- Job: ties the arm of an overhead rail hanger to a concrete wall. The rail carries an inspection robot.
- Arm: steel tube 38.1 wide × 76.2 mm high with a 2 mm wall, square to the wall, centred on this part and joined to it for good.
- Wall: flat concrete, approved for M10 anchors.
- Steady load: 400 N m, pulling the top away from the wall.
- Brief extra load when the robot hits its end stop: 270 N m about the vertical axis, and 120 N m of twist about the arm's own axis.
- Indoors, in view.
- 240 a year.

The arm tries to peel the plate off at the top, so the anchors belong well above and below the tube. I put four 11 mm holes at 84 × 124 mm in a plate of 120 × 160 mm, which leaves room round the tube for a weld and a socket.

The thickness comes from bending between anchor and tube. The steady load pulls the upper pair with 400 / 0.124 = 3.2 kN, 24 mm above the tube. Counting only a strip as wide as the tube, 9.53 mm plate sees 134 MPa. The end-stop blow adds 64 MPa in the same way sideways. Even if both met at one corner, 198 MPa stays below the 235 MPa yield of S235. One upper anchor then holds about 3.2 kN, and the twist adds 0.4 kN across it.

Mild steel welds straight to the tube. The plate is a flat laser-cut blank with 8 mm corner radii, powder coated after welding.

CAD program (build123d, mm):

```python
"""Wall plate."""

from build123d import *

WALL_PLATE, WALL_PLATE_T, ANCHOR_PITCH, ANCHOR_HOLE = (120, 160), 9.53, (84, 124), 11  # for M10 anchors
FACING = {"+z": Rot(0, 0, 0), "-z": Rot(180, 0, 0), "+x": Rot(0, 90, 0), "-x": Rot(0, -90, 0), "+y": Rot(-90, 0, 0), "-y": Rot(90, 0, 0)}
UNDER = (Align.CENTER, Align.CENTER, Align.MAX)
CUT = Mode.SUBTRACT


def at(x, y, z, way="+z"):
    """A place whose z axis points the given way; a hole goes in against it, a screw's head stands out along it."""
    return Pos(x, y, z) * FACING[way]


def drill(places, d, depth):
    with Locations(*places):
        Cylinder(d / 2, depth, align=UNDER, mode=CUT)


def rounded(size, radius, plane=Plane.XY, centre=(0, 0)):
    with BuildSketch(plane, mode=Mode.PRIVATE) as sketch:
        with Locations(centre):
            RectangleRounded(*size, radius)
    return sketch.sketch


with BuildPart() as plate:
    extrude(rounded(WALL_PLATE, 8), WALL_PLATE_T)
    drill([at(x * ANCHOR_PITCH[0] / 2, y * ANCHOR_PITCH[1] / 2, WALL_PLATE_T) for x in (-1, 1) for y in (-1, 1)], ANCHOR_HOLE, WALL_PLATE_T)

result = plate.part
```
